The splayed legs of a drone's landing gear want to spread when it lands hard. This brace ties a left leg to a right one; 100 a year.

Datum: the middle between the legs, x along the brace. The legs are 20 mm tubes that lean 25.5 degrees, closer together at the top. Their axes cross the brace's axis at x ±208. A split clamp at each leg has a 16 mm bore for the brace, open from the leg inward to x ±161. The brace is bonded there while the clamp shuts, and must not touch the leg itself.

In the hardest landing it is pulled with about 700 N. Outdoor use, and mass matters.

The pull is small for a metal tube. At 16 mm across with a 0.6 mm wall the section is 29 mm2, so 700 N makes 24 MPa. The wall is therefore about as thin as tube stock sensibly comes. I use 7075, which takes knocks better than a softer alloy at that thickness.

The length follows from the leaning legs. At the top edge of the brace a leg's surface comes in to about x 193. Ends at x ±192 miss it by 1 mm and leave 31 mm inside each clamp. Bonded all round, that is some 1,500 mm2 and less than 0.5 MPa in the glue.

So the piece is a 384 mm length of tube, sawn square and painted, with its bonded ends masked. It has no holes, since the clamps and the glue hold it.

CAD program (FreeCAD, mm):

```python
"""Cross brace. Here it runs along z from one end at z = 0, so the middle between the legs is at z = 192."""

import FreeCAD as App
import Part
from FreeCAD import Vector

TUBE_WALL = 0.6
BRACE_D = 16
CROSS_BRACE_L = 384
length = CROSS_BRACE_L
d = BRACE_D
wall = TUBE_WALL

outer = Part.makeCylinder(d / 2, length)
inner = Part.makeCylinder(d / 2 - wall, length)
tube = outer.cut(inner)

result = tube
Part.show(result)
```
